Below the door opening of a laboratory refrigerator, the cabinet's front needs a visible closing strip. The door's magnetic gasket also seals on it.

Positions are from the cabinet's centre, its front face and the floor. The gasket's magnet lies between 74.5 and 83.5 mm high. The liner's front flange lies directly behind the strip, from 80 to 88 mm high. The side skins end at 277 mm left and right.

Two steel base rails, 66 mm wide and centred at ±262 mm, come up to the strip from behind, with their undersides 20 mm above the floor. Either one can carry the hinge, and a screwed-on cover takes its place on the other. The hinge's M5 screws pass through at ±240 mm, 43 mm high, and ±262 mm, 33 mm high.

A 4.76 mm warming tube runs against the back at 72 mm. Porters take hold under the bottom edge. Floor washing splashes the strip. Plan for 3,000 a year.

This is a sealing face for a magnet as well as a cover, so it is steel: 0.6 mm DC01, cut, hemmed, bent and powder coated against splashes.

The rail is 554 mm long and fills the gap between the side skins. Its upright runs from 20 to 84 mm high. The top edge thus covers the magnet's whole width and laps the liner's flange by 4 mm, yet stays below the flange's upper end at 88.

At the bottom the sheet turns back 20 mm, so the front edge that porters hold is a rounded bend. This flange stops at ±228 mm, 1 mm short of the base rails. Beyond that the notch rises to 22.5 mm, past the bend, and leaves only flat sheet in front of them.

Porters' fingers reach in past the flange's rear edge, though, and left plain that would be a bare cut, 0.6 mm thick. This edge therefore has a hem, 8 mm wide and folded up and forward, which adds a second bend. The fingers meet a round edge 1.8 mm thick. The hem stays open by 0.6 mm, so that the wash before powder coating can drain.

Four 5.5 mm holes clear the M5 screws. The hinge clamps the sheet flat against the base rail, which takes the load.

The model, in OpenSCAD:

```openscad
// Lower rail.

$fn = 96;

SIDES = [-1, 1];
WIDTH = 597;
BASE_Z = 20;
SKIN = 0.6;
SKIN_R = 1.2;
HALF = WIDTH / 2;
RAIL_X = 277;
LOW_RAIL_Z = 84;
BASE_X = 262;
BASE_W = 66;
HINGE_SCREWS = [[-22, 43], [22, 43], [0, 33]];  // x from the base rail's middle, z

FLANGE = 20;
HEM = 8;  // rounds the flange's rear edge for porters' fingers
HEM_R = 0.3;  // its inside radius
leg = BASE_X - BASE_W / 2 - 1;
eps = 0.1;

// Quadrant with its corner at the centre of the bend
module bend_quadrant() {
    r = SKIN_R + SKIN;
    translate([r, BASE_Z + r]) square(LOW_RAIL_Z);
}

module hem_slot(r) {
    hull()
        for (y = [-HEM, 0])
            translate([y, 0]) circle(r);
}

// Folded up and forward; its lower half is the flange's end
module hem() {
    r = HEM_R + SKIN;
    translate([FLANGE - r, BASE_Z + r])
        intersection() {
            translate([r - HEM, -HEM]) square(2 * HEM);
            difference() {
                hem_slot(r);
                hem_slot(HEM_R);
            }
        }
}

// Bent sheet, y and z; SKIN_R is the inside radius
module profile() {
    hem();
    intersection() {
        translate([-1, BASE_Z - 1])
            square([FLANGE - HEM / 2 + 1, LOW_RAIL_Z - BASE_Z + 1]);  // ends within the hem
        difference() {
            offset(r = SKIN_R + SKIN) bend_quadrant();
            offset(r = SKIN_R) bend_quadrant();
        }
    }
}

module base_clearance() {
    translate([leg, -eps, BASE_Z - eps])
        cube([HALF - leg, FLANGE + 2 * eps, 2.5 + eps]);
}

module screw_holes() {
    for (p = HINGE_SCREWS)
        translate([BASE_X + p[0], -eps, p[1]])
            rotate([-90, 0, 0])
                cylinder(d = 5.5, h = SKIN + 2 * eps);
}

difference() {
    translate([-RAIL_X, 0, 0])
        rotate([90, 0, 90])
            linear_extrude(height = 2 * RAIL_X)
                profile();
    for (s = SIDES)
        mirror([s < 0 ? 1 : 0, 0, 0]) {
            base_clearance();  // clears the base rail
            screw_holes();
        }
}
```
